One pin should serve two kinds of joint in a toy: both ankles of a robot and the swivel of its caster. That makes 600,000 a year. In each joint it is pushed in from one side, stays fast in one plastic piece and lets the other turn. Depths are from the face where the fixed piece begins.

- Ankle: the turning eye, bored 2.7, has 3.6 mm of room outside that face. The blind hole inside is 2.46 wide and 7.4 deep.
- Caster: the turning eye, also bored 2.7, takes 6.9 mm with its play. The blind hole is 2.46 wide and 4.1 deep. There is 1.8 mm of height above the eye.

The caster's wheel touches the floor 6 mm off the pin's axis, and a leaning child puts 50 N on it. The eye must not slip off.

Both joints add up to the same length: 3.6 + 7.4 and 6.9 + 4.1 are 11 mm. So a single pin with an 11 mm shank does for both, and the floor of the blind hole stops it at the right depth, with the play preserved.

The shank is 2.5 mm. The caster is the hard case: 50 N x 6 mm = 300 N mm, or 196 MPa, which drawn low-carbon steel bears. A head of 4.5 x 1.2 mm overlaps the 2.7 bore by 0.9 all round, so the eye can't slip off, and with 0.3 mm of play it fits in the 1.8 mm above the caster's eye. Its rim is rounded. The tip is pointed to find the hole.

A headed pin in this number belongs on a cold header, which forms it from wire without waste. A knurl rolled near the tip grips the plastic, short enough for the caster's shallow hole; it is drawn smooth. Nickel plating follows.

The model, in OpenSCAD:

```openscad
// Long pin. The head's underside is on z = 0 and the shank points to -z; the fixed piece begins at z = -3.6 in an ankle and at z = -6.9 in the caster.

$fn = 96;

// the pins are knurled where they are gripped, and drawn smooth
PIN = 2.5;
PIN_HEAD = 4.5;
PIN_HEAD_H = 1.2;
HEAD_ROUND = 0.6;
LONG_PIN = 11;

module pin_profile(length, head = PIN_HEAD) {
    polygon(concat(
        [
            [0, -length],
            [PIN / 2 - 0.3, -length],
            [PIN / 2, 0.4 - length],
            [PIN / 2, 0],
            [head / 2, 0]
        ],
        [for (i = [0 : $fn / 4])
            let (a = i * 360 / $fn)
            [head / 2 - HEAD_ROUND + HEAD_ROUND * cos(a),
             PIN_HEAD_H - HEAD_ROUND + HEAD_ROUND * sin(a)]],
        [[0, PIN_HEAD_H]]
    ));
}

rotate_extrude()
    pin_profile(LONG_PIN);
```
